Grippers bolt to this part at the end of an 8 kg robot arm. Datum: the output face of the last reducer, z toward the tool, angles from the tool's pin hole, mm.

- Tool side, at z 8, to ISO 9409-1-31.5-4-M5: pilot Ø40 h8, 6 long; recess Ø20 H7; on Ø31.5 four M5 at 45°, 135°, 225° and 315°, and a Ø5 H7 pin hole at 0°.
- Reducer side: register Ø16, 2.5 deep; six M3 threads, 5 deep, on Ø31.5 at 76°, 104°, 166°, 194°, 256° and 284°.
- The reducer's fixed housing ends at z −1. A Ø4 gauge pin stands in it at radius 25, at 180°, when the axis is zeroed.
- Peak torque 16 N m. Load centre up to 50 from the tool face.
- Grippers are changed often; coolant.
- Volume: 3,000 a year.

Pilot, recess and tool face must run true to each other, so they are turned in one chucking from C45 bar. Steel also stands repeated use of the M5 threads better than aluminium. The piece is tumbled and blackened.

The interfaces leave 8 mm of thickness. The front 6 mm is the Ø40 pilot; behind it a Ø50 rim, 2 mm thick, runs 1 mm clear of the fixed housing. A Ø15.97 spigot, 2 mm long, centres the flange in the reducer.

The six M3 screws share the tool's bolt circle, in the gaps between its threads. Counterbores 4 mm deep sink their 3 mm heads below the tool face and leave 4 mm under them, so M3 × 8 screws enter the reducer by 4 mm. At peak each carries 16 / (6 × 0.01575) = 170 N, which friction takes.

A 4 mm slot in the rim at 180° admits the gauge pin. The recess is 4 mm deep.

CAD program (FreeCAD, mm):

```python
"""Tool flange."""

import math
import FreeCAD as App
import Part
from FreeCAD import Vector

FLANGE_X = 80
X, Y, Z = Vector(1, 0, 0), Vector(0, 1, 0), Vector(0, 0, 1)
NOSE_X = 50
HOME_PIN, HOME_R = 4, 25
PLAY = 0.03
T_GEAR_OUT_Z = 22
FLANGE_SCREW_ANGLES = [gap + turn for gap in (90, 180, 270) for turn in (-14, 14)]
SPIGOT_L = 2
TOOL_CIRCLE, TOOL_PILOT, TOOL_RECESS, TOOL_PIN, TOOL_D = 31.5, 40, 20, 5, 50  # ISO 9409-1-31.5-4-M5
TOOL_T, TOOL_PILOT_L, TOOL_SPIGOT = FLANGE_X - NOSE_X - T_GEAR_OUT_Z, 6, 16


def ring(z, diameter, count, start=0):
    """Evenly spaced points on a circle at height z."""
    return [Vector(*polar(diameter / 2, start + 360 * k / count), z) for k in range(count)]


def polar(radius, degrees):
    return radius * math.cos(math.radians(degrees)), radius * math.sin(math.radians(degrees))


LEAD_IN = 0.5
CLEARANCE = {3: 3.4}


def revolved(points):
    """A piece that is all one turned outline."""
    outline = [Vector(r, 0, z) for r, z in points]
    face = Part.Face(Part.makePolygon(outline + outline[:1]))
    return face.revolve(Vector(0, 0, 0), Z, 360)


def holes(points, diameter, depth):
    """Round holes that go down from the points."""
    return [Part.makeCylinder(diameter / 2, depth, at, -Z) for at in points]


def slot(at, length, width, depth):
    """A slot along X that goes down from its centre point."""
    r, straight = width / 2, (length - width) / 2
    a, b = at - X * straight - Y * r, at + X * straight - Y * r
    c, d = at + X * straight + Y * r, at - X * straight + Y * r
    outline = Part.Wire([
        Part.LineSegment(a, b).toShape(),
        Part.Arc(b, at + X * (length / 2), c).toShape(),
        Part.LineSegment(c, d).toShape(),
        Part.Arc(d, at - X * (length / 2), a).toShape(),
    ])
    return Part.Face(outline).extrude(-Z * depth)


TOOL_STEP, TOOL_RECESS_L, TOOL_SCREW_SINK = TOOL_T - TOOL_PILOT_L, 4, 4
TOOL_FRONT = [(TOOL_PILOT / 2 - LEAD_IN, TOOL_T), (TOOL_PILOT / 2, TOOL_T - LEAD_IN), (TOOL_PILOT / 2, TOOL_STEP), (TOOL_D / 2 - LEAD_IN, TOOL_STEP),
              (TOOL_D / 2, TOOL_STEP - LEAD_IN), (TOOL_D / 2, 0)]
TOOL_BACK = [(TOOL_SPIGOT / 2 - LEAD_IN, -SPIGOT_L), ((TOOL_SPIGOT - PLAY) / 2, LEAD_IN - SPIGOT_L), ((TOOL_SPIGOT - PLAY) / 2, 0)]
TOOL_INSIDE = [(TOOL_RECESS / 2 + LEAD_IN, TOOL_T), (TOOL_RECESS / 2, TOOL_T - LEAD_IN), (TOOL_RECESS / 2, TOOL_T - TOOL_RECESS_L), (0, TOOL_T - TOOL_RECESS_L)]
FLANGE_SCREWS = [Vector(*polar(TOOL_CIRCLE / 2, angle), TOOL_T) for angle in FLANGE_SCREW_ANGLES]
TOOL_CUTS = {
    "screw holes": holes(FLANGE_SCREWS, CLEARANCE[3], TOOL_T + 0.5),
    "counterbores": holes(FLANGE_SCREWS, 6, TOOL_SCREW_SINK),
    "tool threads": holes(ring(TOOL_T, TOOL_CIRCLE, 4, 45), 5, TOOL_T + 2),
    "pin hole": holes(ring(TOOL_T, TOOL_CIRCLE, 1), TOOL_PIN, TOOL_T + 1),
    "home slot": [slot(Vector(-HOME_R - HOME_PIN / 2, 0, TOOL_STEP), 2 * HOME_PIN, HOME_PIN, TOOL_STEP + 0.5)],
}
blank = revolved([*TOOL_FRONT, *TOOL_BACK[::-1], (0, -SPIGOT_L), *TOOL_INSIDE[::-1]])

piece = blank
for tools in TOOL_CUTS.values():
    for tool in tools:
        piece = piece.cut(tool)

result = piece
Part.show(result)
```
